A stepper motor hangs beneath the deck of a laboratory pump and drives a screw above it by toothed belt. This part carries the motor and lets the belt be tightened. Datum: the motor's axis at its mounting face; distances run back along the motor.

- Motor: NEMA 17, 42.3 mm square, 40 long, 0.28 kg, 22 mm pilot, four M3 threads on a 31 mm square.
- Above it is a flat plate, its underside 35.7 mm up, with M3 threads 9 and 27 mm back and 27 mm to each side.
- The belt runs 15 mm in front of the face and leans 20° from vertical. It pulls with up to 60 N and needs 1 mm of centre distance either way.
- A sensor board for the rear shaft hangs from two M3 points, 65 mm back and 16 mm to each side. It must stay in line with the shaft when the belt is adjusted.
- Screws are reached from below with the motor in place.
- Indoor use; 1,500 a year.

One bent angle does it: a web under the plate and a leg for the motor's face. It is laser cut from 1.5 mm DC01 steel, bent once and zinc plated.

Because the belt leans 20°, sliding the bracket sideways changes the centre distance by sin 20°, about a third of the shift. Four slots across the web allow 3 mm each way, which gives the 1 mm asked for. No separate tensioner is needed. The slots lie 27 mm from the axis, outside the motor's body, so a driver passes it.

The web is 68 mm wide and reaches 71 mm back, to take two pressed standoffs for the sensor board. Motor and sensor therefore move together.

The leg has a 22.3 mm pilot hole and four 3.4 mm holes, and tapers toward the bottom. The belt's 60 N, 15 mm in front, puts 0.9 N m into the 68 mm wide bend, about 35 MPa.

The model, in build123d:

```python
"""Motor bracket."""

import math
from build123d import *

SHEET = 1
DECK_Z = 85
STANDOFF_D = 4.2
M3_CLEAR = 3.4
AXIS_Z = DECK_Z + 10
END_X = -82
BASE_T = 5
BASE_Z = DECK_Z - SHEET - BASE_T
TEETH = 20
BELT_PITCH = 2
BELT_L = 150
BELT_LEAN = 20
CENTRES = (BELT_L - TEETH * BELT_PITCH) / 2
MOTOR_Y, MOTOR_Z = CENTRES * math.sin(math.radians(BELT_LEAN)), AXIS_Z - CENTRES * math.cos(math.radians(BELT_LEAN))
MOTOR_X = END_X + 2
MOTOR_L = 40
MOTOR_HOLES = 31
MOTOR_PILOT = 22
BRACKET_T, BRACKET_R = 1.5, 1.5
CRADLE_W, CRADLE_L, CRADLE_BELOW, CRADLE_ADJUST = 68, 71, 22, 6
CRADLE_SLOTS = [(x, y) for x in (9, 27) for y in (-27, 27)]
DISC_X = MOTOR_X + MOTOR_L + 10
ENCODER_AT = (DISC_X + 6, MOTOR_Y)
ENCODER_HOLES = [(9, y) for y in (-16, 16)]
RIGHT = (1, 0, 0)
AFT = (0, 1, 0)


def rounded(corners):
    """A face from (x, y) or (x, y, radius) corners."""
    with BuildSketch() as face:
        Polygon(*[c[:2] for c in corners], align=None)
        for x, y, r in (c for c in corners if len(c) == 3):
            fillet(face.vertices().sort_by_distance((x, y, 0))[0], r)
    return face.sketch


def mirrored(half):
    """The corners of an outline that is symmetric about x = 0, from those of its right half."""
    return half + [(-c[0], *c[1:]) for c in reversed(half) if c[0]]


def angle_section(long, high, t, r):
    """A bent angle with its outer corner at the origin."""
    return rounded([(0, 0, r + t), (long, 0), (long, t), (t, t, r), (t, high), (0, high)])


ENCODER_POSTS = [(ENCODER_AT[0] + x, ENCODER_AT[1] + y) for x, y in ENCODER_HOLES]
CRADLE_DROP = BASE_Z - MOTOR_Z


def cradle_web():
    """The web under the base plate, in (x, y) from the motor's face and axis."""
    with BuildSketch() as web:
        add(rounded([(BRACKET_R, -CRADLE_W / 2), (CRADLE_L, -CRADLE_W / 2, 4), (CRADLE_L, CRADLE_W / 2, 4), (BRACKET_R, CRADLE_W / 2)]))
        with Locations(*CRADLE_SLOTS):
            SlotCenterToCenter(CRADLE_ADJUST, M3_CLEAR, rotation=90, mode=Mode.SUBTRACT)
        with Locations(*[(x - MOTOR_X, y - MOTOR_Y) for x, y in ENCODER_POSTS]):
            Circle(STANDOFF_D / 2, mode=Mode.SUBTRACT)
    return web.sketch


def cradle_leg():
    """The leg that takes the NEMA 17 face, in (y, z) from the motor's axis."""
    top = CRADLE_DROP - BRACKET_T - BRACKET_R
    with BuildSketch() as leg:
        add(rounded(mirrored([(CRADLE_BELOW, -CRADLE_BELOW, 4), (CRADLE_W / 2, top - 8, 4), (CRADLE_W / 2, top)])))
        Circle(MOTOR_PILOT / 2 + 0.15, mode=Mode.SUBTRACT)
        with GridLocations(MOTOR_HOLES, MOTOR_HOLES, 2, 2):
            Circle(M3_CLEAR / 2, mode=Mode.SUBTRACT)
    return leg.sketch


corner = BRACKET_T + BRACKET_R + 1
with BuildPart() as bracket:
    with BuildSketch(Plane((-BRACKET_T, 0, CRADLE_DROP), x_dir=RIGHT, z_dir=AFT)):
        add(angle_section(corner, corner, BRACKET_T, BRACKET_R))
    extrude(amount=CRADLE_W / 2, both=True)
    for plane, face in ((Plane.XY.offset(CRADLE_DROP), cradle_web()), (Plane.YZ, cradle_leg())):
        with BuildSketch(plane):
            add(face)
        extrude(amount=-BRACKET_T)

result = bracket.part
```
